This glossy panel closes the top of a robotic mower and hides the screws below, so it must hold without screws of its own and still come off for service. x runs from the centre line, y from the nose, z from the lawn; all is mirrored. The shell's opening has corners at (0, 155), (26, 156), (38, 146), (66, 152), (98, 212), (98, 335), (78, 528) and (0, 535), with catches at (98, 275, 216) and (81, 500, 231). The chassis can support it at (48, 172, 205), (78, 262, 207) and (74, 416, 222). A lidar dome with a 90 mm collar leans 12° forward through it at (0, 211.5, 238.4). A hatch and a stop bar fill an opening 128 mm wide from y = 305 to 527; the hatch's face follows a curve from z = 248 at y = 300 to 253.5 at 480 on the centre line, and falls to the sides: at x = 100 it would lie at 234.5 and 243. The bar's ears push up with 3.5 N each at (66.5, 505, 241). Two 3 mm rain electrodes, 12 mm apart, sit behind the dome. Outdoors; 30,000 a year.

Holding without screws means snap hooks, and hooks need a tough plastic: polycarbonate, which also gives the gloss. Sun dulls and embrittles the plain sort, so it must be a UV-stabilised grade.

Four hooks reach under the shell's catches. The front ones are about 14 mm long and 2 mm thick, and bend by 0.8 mm: 1.5 × 2 × 0.8 / 14² = 1.2 % strain, which the material bears repeatedly. Their barbs are square on top, so a pull alone doesn't free the panel; each hook must be bent inward.

The skin is 3.2 mm thick and continues the hatch's curve. The large opening leaves only narrow side strips, so six hollow legs, 8 mm across, stand on the chassis and carry a pressing hand. Two ribs reach down to the stop bar's ears and hold it against its springs.

Round the dome the hole is 82 mm wide, with a sunk seat on which the collar lies at the dome's angle. Behind it an 18 mm cup holds the two electrodes, with a 2 mm fin between them. Closed all round, the cup would keep over 2 mm of water after a shower; this would join the electrodes past the fin's ends, and the mower would read rain until it dried. So a slot 6 mm wide slopes down at 15° from the cup's floor, through its rear wall, into the hatch's opening 7 mm behind. Bevels run round the two front lobes, and lips turn down under them to keep the edge from looking thin.

The part in FreeCAD (millimetres):

```python
"""Top panel."""

import FreeCAD as App
import Part
from FreeCAD import Vector
import math

DRAFT = math.tan(math.radians(1.2))
RIB_DRAFT = math.tan(math.radians(0.6))
SKIN = 3.2  # wall of the outer mouldings
PANEL = [(0, 155, 200), (26, 156, 6), (38, 146, 5), (66, 152, 30), (98, 212, 70), (98, 335, 500), (78, 528, 20), (0, 535, 300)]
CATCHES = [(98, 275, 216), (81, 500, 231)]  # where the panel's hooks hold: x, y, z
PANEL_LEGS = [(48, 172, 205), (78, 262, 207), (74, 416, 222)]
TAB = 2.5
PANEL_CROWN = [(135, 217, 203), (210, 235.5, 225), (300, 248, 234.5), (400, 252.5, 240.5), (480, 253.5, 243), (545, 252.5, 243)]  # y, z on the centre line, z at x = 100
HATCH = [(0, 305, 250), (64, 311, 28), (63, 523, 11), (0, 527, 250)]  # the opening, for hatch and stop bar
STOP_FOOT = 239
STOP_POST = (40, 505)
STOP_EAR = 2
LIDAR_AT = (0, 211.5, 238.4)
LIDAR_TILT = 12
COLLAR_R = 45
LOBE_AT, LOBE_TILT = (0, 150, 212.6), 10.5
RAIN_Y, RAIN_Z, RAIN_X = 290, 243.5, 6


def whole(half):
    """The whole of a symmetric outline."""
    return [*half, *((-p[0], *p[1:]) for p in reversed(half) if p[0])]


def both(places):
    """Each place on the left and on the right."""
    return [(side * p[0], *p[1:]) for p in places for side in (1, -1)]


def oblong(u0, u1, v0, v1, radius=0):
    return [(u0, v0, radius), (u1, v0, radius), (u1, v1, radius), (u0, v1, radius)]


def bends(points):
    """Each corner with its radius, the way in, the way out and the angle that it turns by."""
    for a, b, c in zip(points[-1:] + points[:-1], points, points[1:] + points[:1]):
        way_in, way_out = Vector(b[0] - a[0], b[1] - a[1], 0), Vector(c[0] - b[0], c[1] - b[1], 0)
        way_in.normalize()
        way_out.normalize()
        yield Vector(b[0], b[1], 0), b[2] if len(b) > 2 else 0, way_in, way_out, math.atan2(way_in.cross(way_out).z, way_in.dot(way_out))


def grown(points, by):
    """The outline moved outward."""
    hand = math.copysign(1, sum(bend[4] for bend in bends(points)))
    out = []
    for at, radius, way_in, way_out, turn in bends(points):
        at = at + Vector(way_in.y + way_out.y, -way_in.x - way_out.x, 0) * (hand * by / (1 + math.cos(turn)))
        out.append((at.x, at.y, radius and max(radius + by * hand * math.copysign(1, turn), 0.3)))
    return out


def outline(points):
    """The closed wire through the corners, rounded where they have a radius."""
    stops, edges = [], []
    for at, radius, way_in, way_out, turn in bends(points):
        if abs(turn) > 1e-6:
            reach = radius * math.tan(abs(turn) / 2)
            inward = way_out - way_in
            inward.normalize()
            middle = at + inward * (radius / math.cos(turn / 2) - radius)
            stops.append((at - way_in * reach, middle, at + way_out * reach))
    for (start, middle, end), following in zip(stops, stops[1:] + stops[:1]):
        if (end - start).Length > 1e-6:
            edges.append(Part.Arc(start, middle, end).toShape())
        edges.append(Part.LineSegment(end, following[0]).toShape())
    return Part.Wire(edges)


def lofted(plans, on=App.Placement()):
    """A ruled solid through outlines, given by height."""
    wires = [outline(points).translated(Vector(0, 0, height)) for height, points in plans.items()]
    return Part.makeLoft(wires, True, True).transformed(on.toMatrix())


def slab(points, start, end, taper=0.0, on=App.Placement()):
    """The outline at start, carried to end and drawn in by taper a millimetre."""
    if not taper:
        face = Part.Face(outline(points)).translated(Vector(0, 0, start))
        return face.extrude(Vector(0, 0, end - start)).transformed(on.toMatrix())
    return lofted({start: points, end: grown(points, -taper * abs(end - start))}, on)


def peg(x, y, d, start, end, taper=DRAFT, on=App.Placement()):
    """A round peg or hole, d across at start; it narrows toward end, or widens if taper is negative."""
    base, length = Vector(x, y, start), end - start
    if taper:
        body = Part.makeCone(d / 2, d / 2 - taper * length, length, base)
    else:
        body = Part.makeCylinder(d / 2, length, base)
    return body.transformed(on.toMatrix())


def ring(x, y, inner, outer, start, end, taper):
    """A ring between two radii; both walls draw in from start to end."""
    return peg(x, y, 2 * outer, start, end, taper).cut(peg(x, y, 2 * inner, start, end, -taper))


def mirrored(shape):
    """The shape on the other side of the centre line."""
    return shape.mirror(Vector(0, 0, 0), Vector(1, 0, 0))


def panel_crown(sunk=0.0):
    """The face that top panel and hatch share."""
    sections = []
    for y, top, side in PANEL_CROWN:
        edge, middle = 110, top - sunk
        z = middle - (top - side) * (edge / 100) ** 2
        corners = [Vector(edge, y, z), Vector(edge, y, 180 - sunk), Vector(-edge, y, 180 - sunk), Vector(-edge, y, z)]
        arch = Part.BezierCurve()
        arch.setPoles([corners[3], Vector(0, y, 2 * middle - z), corners[0]])
        sections.append(Part.Wire([arch.toShape(), *(Part.LineSegment(a, b).toShape() for a, b in zip(corners, corners[1:]))]))
    return Part.makeLoft(sections, True, False, False, 8)


LIDAR_PLANE = App.Placement(Vector(*LIDAR_AT), App.Rotation(Vector(1, 0, 0), LIDAR_TILT))
LOBE_PLANE = App.Placement(Vector(*LOBE_AT), App.Rotation(Vector(1, 0, 0), LOBE_TILT))
LOBE = [(-40, 129.3), *PANEL[3:5], (98, 300), (-40, 300)]


def panel_facets():
    """The bevel round the panel's two front lobes."""
    lobe = [(x, (y - LOBE_AT[1]) / math.cos(math.radians(LOBE_TILT)), *r) for x, y, *r in LOBE]
    bevel = slab([(20, -20), (110, -20), (110, 78), (90, 70), (20, 20)], 0.2, 11, on=LOBE_PLANE)
    bevel = bevel.cut(lofted({0: grown(lobe, 0.4), 12: grown(lobe, -16)}, LOBE_PLANE))
    bevel = bevel.cut(slab([(0, 140), (41, 140), (26, 159), (0, 200)], 200, 260))
    return [bevel, mirrored(bevel)]


def panel_lips():
    """Under the bevels the edge turns down."""
    lip = slab([(30, -20), (110, -20), (110, 48), (30, 48)], -1, 12, on=LOBE_PLANE)
    lip = lip.cut(lofted({205: grown(LOBE, -4), 235: grown(LOBE, -6)}))
    lip = lip.common(slab(grown(whole(PANEL), -0.6), 190, 275))
    return [lip, mirrored(lip)]


def panel_edge(x, y):
    """A plan from x to the straight of the opening's left edge at y."""
    (x0, y0, _), (x1, y1, _) = PANEL[4:6] if y < PANEL[5][1] else PANEL[5:7]
    return [(x, y - 30), *((x0 + (v - y0) * (x1 - x0) / (y1 - y0), v) for v in (y - 30, y + 30)), (x, y + 30)]


def panel_hook(x, y, z):
    edge = panel_edge(x - 30, y)
    blade = lofted({z - 4: grown(edge, -1.2), z - 0.8: grown(edge, 0.6), z - 0.05: grown(edge, 0.6)})
    blade = blade.fuse(lofted({z - 0.05: grown(edge, -0.3), 260: grown(edge, -0.3 - 0.009 * (260 - z))})).removeSplitter()
    blade = blade.cut(lofted({z - 5: grown(edge, -2.1), 261: grown(edge, -2.1 - 0.02 * (266 - z))}))
    return blade.common(slab(oblong(x - 10, x + 10, y - 5, y + 5), z - 5, 262, -RIB_DRAFT))


hooks = [panel_hook(*catch) for catch in CATCHES]
legs = [ring(x, y, 2.8, 4, z, 262, -0.009) for x, y, z in both(PANEL_LEGS)]
stops = [slab(oblong(x - 1.1, x + 1.1, STOP_POST[1] - 7, STOP_POST[1] + 7), STOP_FOOT + STOP_EAR, 262, -RIB_DRAFT) for x in (66.5, -66.5)]
drain = slab(oblong(-3, 3, -3, 12), 0, 10, -DRAFT, App.Placement(Vector(0, RAIN_Y + 6, RAIN_Z), App.Rotation(Vector(1, 0, 0), -15)))  # from the floor of the electrodes' cup down into the hatch's opening

panel = panel_crown().cut(panel_crown(SKIN)).common(slab(grown(whole(PANEL), -0.6), 190, 275))
under = panel_crown(SKIN - 0.6)
bodies = [*hooks, *(mirrored(hook) for hook in hooks), *legs, *stops, *panel_lips(), peg(0, RAIN_Y, 20, RAIN_Z - TAB, RAIN_Z + 4, -1.3)]
panel = panel.fuse([body.common(under) for body in bodies]).removeSplitter()
panel = panel.cut([slab(whole(HATCH), 200, 275), peg(0, LIDAR_AT[1] + 1, 2 * COLLAR_R - 8, 200, 275, 0), peg(0, 0, 2 * COLLAR_R + 0.4, -4.45, 5, -0.3, LIDAR_PLANE),
                   peg(0, RAIN_Y, 18, RAIN_Z, RAIN_Z + 8, -1.3), drain, *panel_facets()]).removeSplitter()
panel = panel.fuse(slab(oblong(-1, 1, RAIN_Y - 5, RAIN_Y + 5, 0.8), RAIN_Z - 0.5, RAIN_Z + 6, 0.04)).removeSplitter()  # the fin between the electrodes
panel = panel.cut([peg(x, RAIN_Y, 3.1, RAIN_Z - 5, RAIN_Z + 1, 0) for x in (RAIN_X, -RAIN_X)])

result = panel
Part.show(result)
```
